The right rear beam of a six-wheeled rover swings ±30° on an M8 bolt and carries two wheels. Datum: the bolt, on the beam's inner face; x forward, y up, z outward. The bolt's washer bears at z = 22.

Middle wheel: its leg bolts to the inner face with M4 screws at (21, -8) and (39, -15).

Rear wheel: a standard servo, 40.4 × 20 mm, hangs upside down with its output at x = -172.7, z = 41. Its ears seat at y = 7, its screws are on 49.5 × 10 mm, and its case lies along z with the middle 10.1 mm inward. An aluminium block, 56 × 20 mm where it enters the housing, lies under the ears on the same four screws and carries the wheel on a kingpin. A lid with six 2.2 mm screws closes the housing's outer end.

A peg on the neighbouring arm ends the swing. It spans radii 17 to 24 and 9 to 53°, and enters 7 mm from the outer face.

The rear wheel presses up with 14 N and can push 27 N along the ground, 158 mm below the bolt. Five a year.

One print in PETG joins pivot, beam, servo housing and stops, which would otherwise be several brackets. It lies on its inner face, so the beam bends along its layers.

The pivot has two 608 bearings, pressed in from both faces against an 8 mm shoulder, with 5 mm of wall around them, or 4.5 mm where the stop's pocket passes the outer one. The beam is 22 mm wide and 18 deep, with five 10 mm holes. At the hole nearest the pivot, a stalled wheel gives 27 × 0.158 = 4.3 N m and its weight 14 × 0.132 = 1.8 N m. The section left has a modulus of 984 mm³, so these give 6.2 MPa. The push also acts 30 mm outside the beam's middle and bends it sideways: 27 × 0.03 = 0.8 N m on 645 mm³, or 1.3 MPa. Together the stress is about 7.5 MPa.

The servo's housing stands across the beam's end, because the wheel's steering axis is 41 mm out. The peg runs in an arc pocket 8 mm deep from -21 to 83°, which leaves it exactly 30° each way. The middle leg's screws go into threaded inserts, which survive repeated removal better than threads in plastic.

The model, in build123d:

```python
"""Bogie right."""

import functools
import math
from build123d import *

LEAD_IN, PRESS = 0.5, 0.06
PILOT = {2.2: 1.8, 2.9: 2.4, 3.5: 2.9}  # for tapping screws
INSERT_L = {3: 4, 4: 6, 5: 7}  # heat-set inserts, 1 wider than their thread
B608 = (8, 22, 7)
WHEEL_Y = 222
MIDDLE_X, AXLE_PITCH = -14, 259
REAR_X = MIDDLE_X - AXLE_PITCH
LEG_OUT = -41
SERVO_L = 40.4
SERVO_W = 20
SERVO_MID = -10.1
SERVO_HOLES = [(SERVO_MID + x, y) for x in (-24.75, 24.75) for y in (-5, 5)]
SERVO_LEAD_W, SERVO_LEAD_OUT = 5, 4.5  # the way for the lead's grommet
SERVO_SEAT_Z, BOX_Z0, BOX_Z1, BOX_L, BOX_W = 165, 160, 186, 57, 26
COVER_HOLES = [(x, z) for x in (-10, 10) for z in (168, 175.5, 183)]
PIVOT_X = 85
PIVOT_Z = 247
REAR_KNEE = 37
REAR_SLOPE = 31
REAR_L = 173
BOGIE_X = PIVOT_X - REAR_KNEE - REAR_L * math.cos(math.radians(REAR_SLOPE))
BOGIE_Z = PIVOT_Z - REAR_L * math.sin(math.radians(REAR_SLOPE))
BOGIE_Y, BOGIE_W, BOGIE_SWING, BOGIE_SLOPE, BOGIE_DEPTH, BOGIE_DROP = WHEEL_Y + LEG_OUT, 22, 30, 7.5, 18, 5
BOGIE_HOLES, BOGIE_BOLTS = [41 + 20.5 * k for k in range(5)], [(21, -8), (39, -15)]
BOGIE_PEG_R = (17, 24)
BOGIE_PEG_HALF = 22
STOP_LUG = 40
ADD, CUT = Mode.ADD, Mode.SUBTRACT
HERE, MIDDLE = Location(), [(0, 0)]
SKETCH_ON = {"z": Plane.XY, "x": Plane.YZ, "y": Plane.XZ}


def polar(r, angle, centre=(0, 0)):
    return centre[0] + r * math.cos(math.radians(angle)), centre[1] + r * math.sin(math.radians(angle))


def shifted(spots, x, y=0):
    return [(u + x, v + y) for u, v in spots]


def level(axis, at):
    """The sketch plane across an axis: its coordinates are x, y or y, z or x, z."""
    return SKETCH_ON[axis].offset(-at if axis == "y" else at)


def block(xs, ys, zs, mode=ADD, at=HERE):
    with Locations(at * Pos(sum(xs) / 2, sum(ys) / 2, sum(zs) / 2)):
        Box(abs(xs[1] - xs[0]), abs(ys[1] - ys[0]), abs(zs[1] - zs[0]), mode=mode)


def boss(d, lo, hi, spots=MIDDLE, axis="z", mode=ADD, at=HERE):
    with Locations(*[at * level(axis, (lo + hi) / 2).location * Pos(*spot) for spot in spots]):
        Cylinder(d / 2, abs(hi - lo), mode=mode)


def holes(d, lo, hi, spots=MIDDLE, axis="z", at=HERE):
    boss(d, lo, hi, spots, axis, CUT, at)


def pad(sketch, lo, hi, axis="z", mode=ADD, at=HERE):
    """Extrudes a sketch, or a list of corners, along an axis."""
    shape = Face(Wire.make_polygon(sketch)) if isinstance(sketch, list) else sketch
    plane = Plane(at * level(axis, (lo + hi) / 2 + abs(hi - lo) * (0.5 if axis == "y" else -0.5)).location)
    extrude(plane * shape, amount=abs(hi - lo), dir=plane.z_dir, mode=mode)


def turned(profile, mode=ADD, at=HERE):
    """Revolves corners (radius, z) about z."""
    revolve(at * Face(Wire.make_polygon([(r, 0, z) for r, z in profile])), Axis.Z.located(at), mode=mode)


def seat(d, mouth, floor, at=HERE):
    """A bore along z with a lead-in at its mouth."""
    turned([(0, mouth), (d / 2 + LEAD_IN, mouth), (d / 2, mouth + math.copysign(LEAD_IN, floor - mouth)), (d / 2, floor), (0, floor)], CUT, at)


def insert_holes(size, mouth, way, spots, axis="z", deep=3):
    holes(size + 1, mouth, mouth + way * (INSERT_L[size] + deep), spots, axis)


def sector(radii, start, end):
    inner, outer = ([polar(r, a) for a in (start, (start + end) / 2, end)] for r in radii)
    return Face(Wire([Edge.make_three_point_arc(*inner), Edge.make_line(inner[2], outer[2]), Edge.make_three_point_arc(*outer[::-1]), Edge.make_line(outer[0], inner[0])]))


def slot(start, end, width):
    with BuildSketch() as outline:
        SlotCenterPoint(((start[0] + end[0]) / 2, (start[1] + end[1]) / 2), end, width)
    return outline.sketch


def rounded(xs, ys, radius):
    with BuildSketch() as outline:
        with Locations((sum(xs) / 2, sum(ys) / 2)):
            RectangleRounded(xs[1] - xs[0], ys[1] - ys[0], radius)
    return outline.sketch


def servo_pocket(lo, hi, at):
    """The servo goes in foot first, its lead in the notch; at is the servo's own place."""
    end = SERVO_MID + SERVO_L / 2
    block((end - SERVO_L - 0.3, end + 0.3), (-SERVO_W / 2 - 0.25, SERVO_W / 2 + 0.25), (lo, hi), CUT, at)
    pad(slot((0, 0), (end + SERVO_LEAD_OUT - SERVO_LEAD_W / 2, 0), SERVO_LEAD_W), lo, hi, mode=CUT, at=at)
    holes(PILOT[3.5], -12, 0, SERVO_HOLES, at=at)


def servo_box(at):
    """The box round an upturned servo."""
    xs, top, bottom = (SERVO_MID - BOX_L / 2, SERVO_MID + BOX_L / 2), SERVO_SEAT_Z - BOX_Z1, SERVO_SEAT_Z - BOX_Z0
    pad(rounded(xs, (top, bottom), 2), -BOX_W / 2, BOX_W / 2, "y", at=at)
    servo_pocket(top - 10, bottom, at)
    block(xs, (-SERVO_W / 2 - 0.25, SERVO_W / 2 + 0.25), (0, bottom + 5), CUT, at)
    holes(2.5, -BOX_W, BOX_W, [(SERVO_MID + x, z) for x in (-16, 16) for z in (-4, -14)], "y", at)
    holes(2.5, 0, xs[1], [(0, z) for z in (-4, -14)], "x", at)


def bearing_pair(lo, hi):
    """Two 608 seats, one from each face, with a shoulder between."""
    holes(18, lo, hi)
    seat(B608[1] - PRESS, lo, lo + B608[2])
    seat(B608[1] - PRESS, hi, hi - B608[2])


@functools.cache
def make_bogie_right():
    box_x, out = REAR_X - BOGIE_X, WHEEL_Y - BOGIE_Y
    slope = math.tan(math.radians(BOGIE_SLOPE))
    knee, low, high = box_x + BOX_W / 2, -BOGIE_DROP - BOGIE_DEPTH / 2, BOGIE_DEPTH / 2 - BOGIE_DROP
    stops = (REAR_SLOPE - BOGIE_PEG_HALF - BOGIE_SWING, REAR_SLOPE + BOGIE_PEG_HALF + BOGIE_SWING)
    with BuildPart() as bogie:
        with BuildSketch():
            Circle(16)
            Polygon((0, low), (0, high), (knee + 12, high - (knee + 12) * slope), (knee, BOX_Z1 - BOGIE_Z), (box_x - BOX_W / 2, BOX_Z1 - BOGIE_Z),
                    (box_x - BOX_W / 2, BOX_Z0 - BOGIE_Z), (knee, BOX_Z0 - BOGIE_Z), (knee + 12, low - (knee + 12) * slope), align=None)
            add([slot((0, 0), BOGIE_BOLTS[1], 22), sector((15, BOGIE_PEG_R[1]), stops[1], stops[1] + STOP_LUG)])
            with Locations(*[polar(r, 180 - BOGIE_SLOPE, (0, -BOGIE_DROP)) for r in BOGIE_HOLES]):
                Circle(5, mode=CUT)
        extrude(amount=BOGIE_W)
        pad(sector((BOGIE_PEG_R[0] - 1.5, BOGIE_PEG_R[1] + 1), *stops), BOGIE_W - 8, BOGIE_W, mode=CUT)
        servo_box(Location(Plane((box_x, SERVO_SEAT_Z - BOGIE_Z, out), (0, 0, 1), (0, -1, 0))))
        end = out + SERVO_MID + BOX_L / 2
        holes(PILOT[2.2], end - 7, end, shifted(COVER_HOLES, box_x, -BOGIE_Z))
        bearing_pair(0, BOGIE_W)
        insert_holes(4, 0, 1, BOGIE_BOLTS)
    return bogie.part


result = make_bogie_right()
```
